The top piece of an FPV quadcopter aims the camera and keeps two aerials out of the propellers. 200 a year.

Datum: centre of the plane on which it rests, X right, Y forward, Z up.

- It rests on four rubber grommets, 4.5 mm across, at (±18.0, 0) and (0, ±18.0). M2 screws rise through them, 3.7 mm above the plane in front and 5.7 mm elsewhere, and take nuts.
- Camera: lens head 10.1 mm in diameter and 3.4 mm long, its front 7.2 mm ahead of a 12 mm square holder; board 12.6 mm square behind. It looks forward and 10 degrees up, and goes in by hand.
- A straight aerial, 1.8 mm thick, passes (5.5, -16.1, -5.7), heading 28 degrees to the rear of +X and falling 4 degrees. Hold it there.
- A 1 mm whip aerial leaves upward, behind the lens on the left.
- Propellers sweep 25.4 mm round (±30, ±30), from Z -3.4 to 1.5.
- A video board, 27.4 mm square and turned 45 degrees, lies below, from Z -3.3 to -2.3; its parts rise to -0.3.
- Landing upside down puts 20 N on top.

A forward collar, an overhanging roof and a clip that opens downward would need a mould with several slides. At 200 a year I have it sintered in PA12, which needs no tool and no supports.

The foot is a four-pointed star, 0.9 mm thick, drawn in between its points to save mass. Its 2.4 mm holes leave room for scatter among the screws. Tapered ribs stiffen the front and side legs; the rear leg stays flat, because the camera comes in over it. The two holes beside the front rib are 2.3 mm wide and leave a web of 0.8 mm at the star's edge, where sintering wants 0.7 mm; 3 mm holes would leave only 0.5 mm. At 2.4 mm the program would take them for screw holes and chamfer them, and the web would again be 0.5 mm at the underside.

The collar is 11.8 mm across. Only its front 2.7 mm grips the lens, by 0.07 mm, so that a thumb can seat it; that bore is reamed to 10.03 mm after printing, right through. A sintered bore can come out 0.3 mm off, and one drawn at 10.03 mm might leave nothing to ream and no grip: the model draws it at 9.6 mm, so that it prints at 9.9 mm at most. The same scatter would jam the camera's 12.6 mm board in a gap of 12.8 mm, with 0.1 mm a side. So the roof's flanks and the side ribs both stand 13.2 mm apart, which gives it 0.3 mm a side; the cage is 15 mm wide and the ribs start 6.6 mm out. Seven windows lighten the collar, and the whip leaves by one of three 3.3 mm roof holes.

A fork below the foot snaps over the straight aerial: a 1.7 mm eye, a 1.2 mm throat, and a slit above that lets the prongs spring. Two small posts stand at the rear. The 20 N on the roof needs a drop test.

The model, in CadQuery:

```python
"""Canopy. The origin lies 11.3 below the brief's datum, so the foot rests at Z = CANOPY_Z."""

import math
import cadquery as cq

STACK_PITCH = 25.5
STACK_R = STACK_PITCH / math.sqrt(2)
VTX_Z = 8
CANOPY_Z = 11.3
BORE_LEAD_IN = 0.3
DIPOLE_AT = (-1.9, -12.2)
DIPOLE_TURN = -28
DIPOLE_D = 1.8
DIPOLE_TILT, DIPOLE_PINCH_AT = 4, 13  # the straight aerial's left arm touches the video board's underside, at VTX_Z, 13 from its middle; its right arm dips 3 under the blades
CANOPY_T, FOOT_R, STAR_WAIST, STAR_HOLE_D, STAR_HOLE_AT = 0.9, 2.3, 9.2, 2.3, (3.2, 7.4)  # star holes of FOOT_HOLE_D would be chamfered as screw holes
FOOT_HOLE_D = 2.4  # ISO 273 medium for M2, under the nuts
LENS_Y, LENS_Z, CAMERA_TILT = 2.3, 20.8, 10
CAGE_W, CAGE_T, CAGE_TOP, CAGE_DEPTH, CAGE_WALL, CAGE_RIM, CAGE_BLEND_R = 15, 1.2, 8, 6.8, 0.9, 2.2, 2  # 13.2 inside, for the camera's 12.6 board
ROOF_HOLE_D, ROOF_HOLE_PITCH, ROOF_HOLE_AT = 3.3, 4.3, 3.7
FACE_HOLES = [(4.9, 5.6, 1.9), (4.7, -6, 2.8)]  # across, up, diameter
COLLAR_D, COLLAR_L, COLLAR_BLEND_R, COLLAR_WINDOWS, COLLAR_WINDOW, COLLAR_WINDOW_AT = 11.8, 5.5, 0.7, 8, (3.4, 3.2), 2.4
SIDE_RIB = [(6.6, 0.8, 4.4, 1.6, 4.9), (7.4, 0.7, 4.4, 1.6, 4.7), (15.2, 0, 2.6, 1, 0.5)]  # out; off centre; root and crest width; height
FRONT_RIB = [(3, 0, 3.2, 1.4, 2.2), (8.2, 0, 3.2, 1.4, 3.4), (15.2, 0, 2.2, 0.9, 0.5)]
POST_W, POST_AT, POST_H, POST_HOLE_D = 2.4, (4.2, -15.6), 5, 0.8  # the left post mirrors the right one
FORK_AT, FORK_T, FORK_WALL, FORK_GRIP, FORK_THROAT, FORK_LIP = 8.4, 1.2, 0.8, 0.1, 1.2, 1.6  # under the right post, it snaps over the dipole
FORK_SLIT_W, FORK_SLIT_L = 1, 4.5  # from the eye upward, so that the prongs spring
LENS_D = 10.1
LENS_PRINT_D = 9.6  # the seat as printed; it is reamed to LENS_D - LENS_GRIP
LENS_GRIP, LENS_SEAT_AT, LENS_WAY = 0.07, 2.8, [(10.5, -1.2), (10.2, 2.2)]  # only the collar's front grips, so a thumb seats the camera with 30 N; bore, along
CAMERA = cq.Plane(
    cq.Vector(0, LENS_Y, LENS_Z),
    cq.Vector(-1, 0, 0),
    cq.Vector(0, math.cos(math.radians(CAMERA_TILT)), math.sin(math.radians(CAMERA_TILT))),
)
DIPOLE = (
    cq.Location(cq.Vector(*DIPOLE_AT, VTX_Z - DIPOLE_D / 2 - DIPOLE_PINCH_AT * math.tan(math.radians(DIPOLE_TILT))))
    * cq.Location(cq.Vector(0, 0, 0), cq.Vector(0, 0, 1), DIPOLE_TURN)
    * cq.Location(cq.Vector(0, 0, 0), cq.Vector(0, 1, 0), DIPOLE_TILT)
)


def polar(radius, degrees):
    return cq.Vector(radius * math.cos(math.radians(degrees)), radius * math.sin(math.radians(degrees)))


def make_cage():
    """The camera's face plate, roof and collar, about the lens axis Z."""
    down = -(LENS_Z - CANOPY_Z)
    under_roof = CAGE_TOP - CAGE_RIM
    cage = (
        cq.Workplane("YZ")
        .moveTo(down, 0)
        .lineTo(down, -CAGE_RIM)
        .lineTo(under_roof - CAGE_BLEND_R, -CAGE_RIM)
        .tangentArcPoint((under_roof, -CAGE_RIM - CAGE_BLEND_R), relative=False)
        .lineTo(under_roof, -CAGE_DEPTH)
        .lineTo(CAGE_TOP, -CAGE_DEPTH)
        .lineTo(CAGE_TOP, 0)
        .close()
        .extrude(CAGE_W / 2, both=True)
        .edges("(>Y and (not <Z)) or (|Y and >Z)")
        .fillet(0.6)
    )
    pocket = (
        cq.Workplane("XY")
        .box(CAGE_W - 2 * CAGE_WALL, 2 * CAGE_W, CAGE_DEPTH, centered=(True, False, False))
        .translate((0, CAGE_TOP - CAGE_WALL - 2 * CAGE_W, -CAGE_T - CAGE_DEPTH))
    )
    cage = (
        cage.cut(pocket)
        .union(cq.Workplane("XY").circle(COLLAR_D / 2).extrude(COLLAR_L))
        .faces(">Z")
        .edges()
        .fillet(0.4)
        .edges(cq.selectors.NearestToPointSelector((0, 0, 0)))
        .fillet(COLLAR_BLEND_R)
    )

    window = (
        cq.Workplane("XZ", origin=(0, 0, COLLAR_WINDOW_AT))
        .ellipse(COLLAR_WINDOW[0] / 2, COLLAR_WINDOW[1] / 2)
        .extrude(-COLLAR_D)
    )
    for k in range(COLLAR_WINDOWS):
        if k != COLLAR_WINDOWS // 2:  # the front rib runs 0.3 to 0.5 below the collar there
            cage = cage.cut(window.rotate((0, 0, 0), (0, 0, 1), k * 360 / COLLAR_WINDOWS))

    seat, printed = (LENS_D - LENS_GRIP) / 2, LENS_PRINT_D / 2
    bore = (
        cq.Workplane("XZ")
        .polyline([
            (0, -CAGE_T), *((d / 2, along) for d, along in LENS_WAY), (seat, LENS_SEAT_AT),
            (printed, LENS_SEAT_AT), (printed, COLLAR_L), (0, COLLAR_L),
        ])
        .close()
        .revolve(360, (0, 0, 0), (0, 1, 0))
    )
    cage = cage.cut(bore)

    for across, up, d in FACE_HOLES:
        cage = cage.cut(
            cq.Workplane("XY").pushPoints([(across, up), (-across, up)]).circle(d / 2).extrude(CAGE_T, both=True)
        )
    roof_holes = (
        cq.Workplane("XZ", origin=(0, CAGE_TOP, 0))
        .center(0, -ROOF_HOLE_AT)
        .rarray(ROOF_HOLE_PITCH, 1, 3, 1)
        .circle(ROOF_HOLE_D / 2)
        .extrude(CAGE_WALL)
    )
    return cage.cut(roof_holes)


def make_rib(rows):
    """A rib with sloping flanks that runs out along X, on the canopy's foot."""
    sections = []
    for out, off, root, crest, high in rows:
        section = (
            cq.Sketch()
            .polygon([
                (off - root / 2, 0), (off + root / 2, 0), (off + crest / 2, high),
                (off - crest / 2, high), (off - root / 2, 0),
            ])
            .vertices(">Y")
            .fillet(0.4)
        )
        sections.append(section.moved(cq.Location(cq.Vector(0, 0, out))))
    return cq.Workplane("YZ", origin=(0, 0, CANOPY_Z + CANOPY_T)).placeSketch(*sections).loft(ruled=True)


def make_fork():
    """Hangs from the canopy's foot; its flared throat opens downward."""
    eye = DIPOLE_D - FORK_GRIP
    at = cq.Vector(*(DIPOLE * cq.Location(cq.Vector(FORK_AT, 0, 0))).toTuple()[0])
    high = CANOPY_Z + CANOPY_T - at.z + FORK_LIP
    half = [(FORK_THROAT / 2, 0), (FORK_THROAT / 2, -eye / 2), (eye / 2, -FORK_LIP)]
    section = (
        cq.Sketch()
        .push([(0, high / 2 - FORK_LIP)])
        .rect(eye + 2 * FORK_WALL, high)
        .reset()
        .circle(eye / 2, mode="s")
        .push([(0, FORK_SLIT_L / 2)])
        .slot(FORK_SLIT_L - FORK_SLIT_W, FORK_SLIT_W, angle=90, mode="s")
        .reset()
        .polygon([*half[::-1], *((-x, y) for x, y in half), half[-1]], mode="s")
    )
    plane = cq.Plane(at, polar(1, DIPOLE_TURN + 90), polar(1, DIPOLE_TURN))
    return cq.Workplane(plane).placeSketch(section).extrude(FORK_T / 2, both=True)


def make_foot():
    """The four-armed star under the stack's nuts, with the bar that carries the posts."""
    tip_r, tip_turn = math.hypot(STACK_R, FOOT_R), math.degrees(math.atan2(FOOT_R, STACK_R))
    start = polar(tip_r, tip_turn)
    star = cq.Workplane("XY", origin=(0, 0, CANOPY_Z)).moveTo(start.x, start.y)
    for k in range(4):
        star = (
            star.threePointArc(polar(STAR_WAIST, 45 + 90 * k), polar(tip_r, 90 - tip_turn + 90 * k))
            .threePointArc(polar(STACK_R + FOOT_R, 90 + 90 * k), polar(tip_r, 90 + tip_turn + 90 * k))
        )
    bar = (
        cq.Workplane("XY", origin=(0, POST_AT[1], CANOPY_Z))
        .rect(2 * POST_AT[0] + POST_W, POST_W)
        .extrude(CANOPY_T)
        .edges("|Z")
        .fillet(0.4)
    )
    screw_holes = (
        cq.Workplane("XY", origin=(0, 0, CANOPY_Z))
        .polarArray(STACK_R, 0, 360, 4)
        .circle(FOOT_HOLE_D / 2)
        .extrude(CANOPY_T)
    )
    star_holes = (
        cq.Workplane("XY", origin=(0, 0, CANOPY_Z))
        .pushPoints([STAR_HOLE_AT, (-STAR_HOLE_AT[0], STAR_HOLE_AT[1])])
        .circle(STAR_HOLE_D / 2)
        .extrude(CANOPY_T)
    )
    return (
        star.close()
        .extrude(CANOPY_T)
        .union(bar)
        .cut(screw_holes)
        .cut(star_holes)
        .faces("<Z")
        .edges("%CIRCLE")
        .filter(lambda e: abs(2 * e.radius() - FOOT_HOLE_D) < 0.01)
        .chamfer(BORE_LEAD_IN)
    )


top, side_rib = CANOPY_Z + CANOPY_T, make_rib(SIDE_RIB)
left_rib, front_rib = side_rib.mirror("YZ"), make_rib(FRONT_RIB).rotate((0, 0, 0), (0, 0, 1), 90)

below = cq.Workplane("XY", origin=(0, 0, top - CANOPY_T / 2)).rect(4 * CAGE_W, 4 * CAGE_W).extrude(-CAGE_W)
cage = cq.Workplane(obj=make_cage().val().moved(cq.Location(CAMERA))).cut(below)

post_points = [POST_AT, (-POST_AT[0], POST_AT[1])]
posts = (
    cq.Workplane("XY", origin=(0, 0, top))
    .pushPoints(post_points)
    .rect(POST_W, POST_W)
    .extrude(POST_H - CANOPY_T)
    .edges("|Z")
    .fillet(0.4)
)
post_holes = (
    cq.Workplane("XY", origin=(0, 0, CANOPY_Z + POST_H))
    .pushPoints(post_points)
    .circle(POST_HOLE_D / 2)
    .extrude(-0.4)
)

result = (
    cage.union(make_foot())
    .union(side_rib)
    .union(left_rib)
    .union(front_rib)
    .union(make_fork())
    .union(posts)
    .cut(post_holes)
)
```
